Small self-opening doors on a delivery robot turn on two pivots each, one at the compartment's floor and one at its roof. This part holds a pivot and stops the open door. Datum: pivot axis, x to the rear, y outward.
- Pivot: 5 mm pin in a flanged bush, 7 mm outside.
- Shelf: 3 mm sheet, front edge at x 25.5, with countersunk holes for M4 screws at x 34.5 and 57.5, y -18.5. The part lies flat on its far side, over or under.
- Stop: a 5 mm pin in the door, 13.1 mm from the axis. It stands at 80° from x toward y with the door shut, and turns 100° to -20°, where it must be stopped.
- Door: its skin lies in front of the pivot when shut, and turns with the door. Its inside passes about 5.3 mm from the axis at the nearest.
- Load: 100 N down and 170 N sideways at the pivot, from a guest leaning on the door.
- One piece for all four places: 8,000 a year.

Flat on a flat shelf, the part can be a plain plate: 4 mm S355, laser-cut, with the bush's bore reamed and two M4 threads tapped. The screws come through the shelf, so the ear needs no nuts.

Leaning on a door tries to peel the lower ear off its shelf. At the front screw that is 100 N × 34.5 mm = 3.4 N m on a section 17 mm wide less its thread, about 100 MPa. The sideways 170 N adds about 30 MPa. The steel yields at 355 MPa.

The eye is only 10 mm across, 1.5 mm round the bush, because the door's skin circles about 5.3 mm from the axis. From it one edge runs off at 55° inward, 5 mm from the axis. With the door at 100° the pin's side lands on that edge, so the ear is the door stop as well.

The bush can be pressed in from either face, so the same plate serves floor and roof.

CAD program (FreeCAD, mm):

```python
"""Hinge ear. Its slanted edge is what the stop pin of the open door meets.
It is drawn where it stands in the robot: the pivot axis is at HINGE, not at the origin."""

import math
import FreeCAD as App
import Part
from FreeCAD import Vector

HINGE = (-159.5, 147)
EYE_R = 5
PIVOT_BUSH_D = 7
EAR_T = 4
EAR_ANGLE = -55
EAR_SCREWS = [(-125, 128.5), (-102, 128.5)]


def polar(r, angle, centre=(0, 0)):
    return centre[0] + r * math.cos(math.radians(angle)), centre[1] + r * math.sin(math.radians(angle))


def round_corners(shape, corners, r):
    """Fillet the upright edges that stand on the corners."""
    middles = [Vector(x, y, EAR_T / 2) for x, y in corners]
    edges = [e for e in shape.Edges if any(e.CenterOfMass.distanceToPoint(m) < 0.001 for m in middles)]
    return shape.makeFillet(r, edges)


def holes(places, d, depth):
    return [Part.makeCylinder(d / 2, depth, Vector(x, y, 0)) for x, y in places]


stop_side, free_side, end = EAR_ANGLE + 90, 200, EAR_SCREWS[1][0] + 8
eye_start, eye_end = polar(EYE_R, stop_side, HINGE), polar(EYE_R, free_side, HINGE)
eye_middle = polar(EYE_R, (stop_side + free_side) / 2, HINGE)
outer, inner = polar(16, EAR_ANGLE, eye_start), polar(27, free_side + 90, eye_end)
end_top, end_bottom = (end, outer[1]), (end, inner[1])

eye = Part.Arc(Vector(*eye_start, 0), Vector(*eye_middle, 0), Vector(*eye_end, 0)).toShape()
sides = Part.makePolygon([Vector(x, y, 0) for x, y in (eye_end, inner, end_bottom, end_top, outer, eye_start)])
ear = Part.Face(Part.Wire([eye] + sides.Edges)).extrude(Vector(0, 0, EAR_T))
ear = round_corners(ear, [end_top, outer, end_bottom], 3)
ear = round_corners(ear, [inner], 8)
ear = ear.cut(holes([HINGE], PIVOT_BUSH_D, EAR_T) + holes(EAR_SCREWS, 4, EAR_T))

result = ear
Part.show(result)
```
